This bar ties two upright posts together across the frame of a wheeled laboratory station. The posts are 20 mm square slotted profile with 6 mm slots. Their outer faces are 245 mm apart, and the bar lies on their top ends, flush with those outer faces.

At mid-length a further 20 mm member may stand on the bar or butt against its side, and it can bring down 200 N when somebody leans on the station. Brackets and other rails join from below and from the sides, at places that may still shift during assembly. Both ends stay uncovered where hands pass. Expect splashes of dilute salt solution. We need six a year.

The bar must take a bracket on any side and anywhere along it, so I use the same 20 mm slotted aluminium profile as the posts. A plain tube would need a drilled hole for every joint, and each would fix a position too early.

It is sawn to 245 mm, flush with the posts. Between the posts' inner faces 205 mm are free. With 200 N in the middle the moment is 200 x 205 / 4 = 10.3 N m, and the section modulus is about 715 mm³, so the stress is 14 MPa. That is low for 6063-T6, and no hole weakens the bar.

Both ends are open to hands, so their edges get a 0.3 mm chamfer. The profile is anodised against the splashes.

The part in build123d (millimetres):

```python
"""Cross rail."""

from build123d import *

BAR, BAR_CORNER, BAR_BORE = 20, 1.5, 4.2
HALF = BAR / 2
SLOT_WIDTH, SLOT_LIP, SLOT_ROOM, SLOT_DEPTH, SLOT_FLOOR = 6, 1.8, 12, 6, 5.8
DEPTH = 245
EDGE = 0.3
X = Vector(1, 0, 0)
CUT = Mode.SUBTRACT


def bar_outline():
    """The profile's corners, counter-clockwise; the four outer ones carry their radius."""
    room_depth = SLOT_DEPTH - (SLOT_ROOM - SLOT_FLOOR) / 2
    flank = [(SLOT_WIDTH / 2, 0), (SLOT_WIDTH / 2, SLOT_LIP), (SLOT_ROOM / 2, SLOT_LIP), (SLOT_ROOM / 2, room_depth), (SLOT_FLOOR / 2, SLOT_DEPTH)]
    side = [(HALF, HALF, BAR_CORNER)] + [(u, HALF - d, 0) for u, d in flank] + [(-u, HALF - d, 0) for u, d in flank[::-1]]
    return [(c * u - s * v, s * u + c * v, r) for c, s in ((1, 0), (0, 1), (-1, 0), (0, -1)) for u, v, r in side]


def bar_section():
    with BuildSketch(Plane.YZ) as section:
        Polygon(*[p[:2] for p in bar_outline()], align=None)
        fillet([v for v in section.vertices() if min(abs(v.X), abs(v.Y)) > HALF - 0.01], BAR_CORNER)
        Circle(BAR_BORE / 2, mode=CUT)
    return section.sketch


def sawn_bar(length):
    with BuildPart() as bar:
        extrude(bar_section(), length, dir=X)
    return bar.part


def with_open_ends(bar, *ends):
    """The bar with its edges broken on the ends that no other bar covers, which look along the given ways"""
    with BuildPart() as dressed:
        add(bar)
        for way_out in ends:
            chamfer(dressed.faces().sort_by(Axis((0, 0, 0), way_out))[-1].edges(), EDGE)
    return dressed.part


result = with_open_ends(sawn_bar(DEPTH), -X, X)
```
